Two fine filter panels stand at the front and rear of a pool robot's basket. Design the frame that holds their cloth.

- Space for the panel: 221.5 mm high and 8.9 deep. It is 219.7 wide at the foot and 230 at the top, between two other panels.
- It slides in from above and leans on the basket's wall, which has a window about 204 wide and 192 high.
- Cloth: polyester mesh, 0.5 mm thick. Water passes from inside the basket to outside.
- Pressure on the cloth in normal use: 0.2 kPa. The robot warns the owner when the filter fills up.
- The owner hoses it clean from the inside; no dirt may pass round the cloth's edge.
- Chlorinated water; 80,000 a year.

Dirt must not pass the cloth's edge, so I mould the PP frame straight onto the cloth; there is no joint to leak and nothing to glue.

- The frame is 221.1 mm high and widens from 219 to 229 mm, which keeps about 0.3 mm to the panels beside it. It is 8.5 mm deep at the edge.
- The cloth lies 2 mm behind the inner face, in one open, slightly tapered pocket, so a hose reaches all of it.
- The pocket and the openings widen upward with the frame, so the side edges stay 1.5 mm thick beside the pocket. With a straight pocket they would be solid and thicken to 6.5 at the top, where the PP would sink and warp the frame. I ask the cloth's designer to cut it to the pocket's shape: 218 mm high, 216 wide at the foot and 226 at the top. A straight cloth would leave gaps beside it at the top.
- The ribs stand only on the outer side, where the water pushes the cloth against them. They leave eight openings, 50 to 52 mm wide and 104 high, about 428 cm2.
- Each rib is 4 wide and 6 deep. At 0.2 kPa an upright one carries 2 N over the 192 mm window, which bends it at about 2 MPa. At PP's 1300 MPa it bows by 0.4 mm if its ends are held fast and by 2 mm if they can tilt, and a badly clogged cloth will bow it further. This is why the cloth lies so far forward: 5 mm behind the inner face it would leave ribs only 3 deep, which bow eight times as much, by 3 to 16 mm. The deeper ribs cool more slowly and may sink a little where they cross, but nothing has to lie flat there.

The part in build123d (millimetres):

```python
"""Fine frame. y runs up from its foot, and z outward from its inner face."""

import math
from build123d import *

SLOPE = math.tan(math.radians(0.75))  # usual draft
BASKET_L = 142
BASKET_W = 252
BASKET_BOTTOM = 30
BASKET_TOP = 254
BASKET_SLOPE, BASKET_WALL = 0.023, 2.5
CLOTH_T, CLOTH_EDGE = 0.5, 1.5
PANEL_DEEP, PANEL_H = 8.5, BASKET_TOP - BASKET_BOTTOM - 2.9


def outline(points, grow=0.0):
    """A closed line of straights in XY through (x, y) or (x, y, corner radius), moved outward by grow."""
    spots = [Vector(*p[:2]) for p in points]
    hand = math.copysign(1, sum(a.cross(b).Z for a, b in zip(spots, spots[1:] + spots[:1])))
    corners = []
    for k, p in enumerate(points):
        a, b = (spots[k] - spots[k - 1]).normalized(), (spots[(k + 1) % len(spots)] - spots[k]).normalized()
        turn = math.atan2(a.cross(b).Z, a.dot(b))
        out = Vector(a.Y + b.Y, -a.X - b.X).normalized() * hand
        tip, convex = spots[k] + out * (grow / math.cos(turn / 2)), math.copysign(1, turn * hand)
        r = max(p[2] + grow * convex, 0.3) if len(p) > 2 and p[2] else 0
        back = r * math.tan(abs(turn) / 2)
        corners.append((tip - a * back, tip - out * (convex * r * (1 / math.cos(turn / 2) - 1)), tip + b * back, r))
    edges = []
    for (start, middle, end, r), following in zip(corners, corners[1:] + corners[:1]):
        edges += ([Edge.make_three_point_arc(start, middle, end)] if r else []) + [Edge.make_line(end, following[0])]
    return Wire(edges)


def oblong(x0, x1, y0, y1, r=0):
    return [(x0, y0, r), (x1, y0, r), (x1, y1, r), (x0, y1, r)]


def drafted(points, root, tip, slope=SLOPE, grow=0.0, plane=Plane.XY):
    """An outline drawn from root to tip along the plane's normal; it shrinks on the way by slope."""
    wires = [outline(points, grow - slope * abs(z - root)).moved(Location((0, 0, z))) for z in (root, tip)]
    return Solid.make_loft([w.moved(plane.location) for w in wires], ruled=True)


SIDE = Plane((0, 0, 0), (1, 0, 0), (0, -1, 0))  # sketches of (x, z); its normal is -y


def athwart(points, y0, y1, slope=0.0, grow=0.0):
    """A side outline (x, z) drawn across the robot from y0 to y1."""
    return drafted(points, -y0, -y1, slope, grow, SIDE)


def filter_width(pleated):
    return (BASKET_L if pleated else BASKET_W) - 2 * (BASKET_SLOPE * (BASKET_TOP - BASKET_BOTTOM) + BASKET_WALL) - (0.4 if pleated else 2 * PANEL_DEEP + 0.6)


def filter_line(pleated):
    """The cloth as seen from above: across the panel, and outward from its inner face."""
    half, count = filter_width(pleated) / 2 - CLOTH_EDGE, 24 if pleated else 1
    return [(half * (2 * k / count - 1), (k + 1) % 2 * 5 if pleated else 2) for k in range(count + 1)]  # so far forward, the fine cloth leaves room for ribs 6 deep


def pleats_back():
    """Only for a pleated panel, so not used here: all that lies on the inner side of the cloth's outer face."""
    line = [(x, z + CLOTH_T) for x, z in filter_line(True)]
    return athwart([(-160, line[0][1]), *line, (160, line[0][1]), (160, -40), (-160, -40)], -40, PANEL_H + 40)


def widened(points):
    """Spreads an outline in the fine panel upward, as its frame widens."""
    half = filter_width(False) / 2
    return [(x * (1 + BASKET_SLOPE * y / half), y, *r) for x, y, *r in points]


def cloth_pocket():
    (left, z), (right, _) = filter_line(False)
    return drafted(widened(oblong(left, right, CLOTH_EDGE, PANEL_H - CLOTH_EDGE)), z + CLOTH_T, -1, -0.01)


pleated = False

half, bays = filter_width(pleated) / 2, 3 if pleated else 4
pitch, top = (2 * half - 3) / bays, half + BASKET_SLOPE * PANEL_H
openings = [oblong(1.5 - half + k * pitch + 2, 1.5 - half + (k + 1) * pitch - 2, y + 2, y + PANEL_H / 2 - 4, 2) for k in range(bays) for y in (2, PANEL_H / 2)]
with BuildPart() as frame:
    add(drafted([(-half, 0, 2), (half, 0, 2), (top, PANEL_H, 2), (-top, PANEL_H, 2)], 0, PANEL_DEEP, 0.01))
    add([drafted(opening if pleated else widened(opening), PANEL_DEEP + 1, -2, 0.012) for opening in openings], mode=Mode.SUBTRACT)
    add(pleats_back() if pleated else cloth_pocket(), mode=Mode.SUBTRACT)

result = frame.part
```
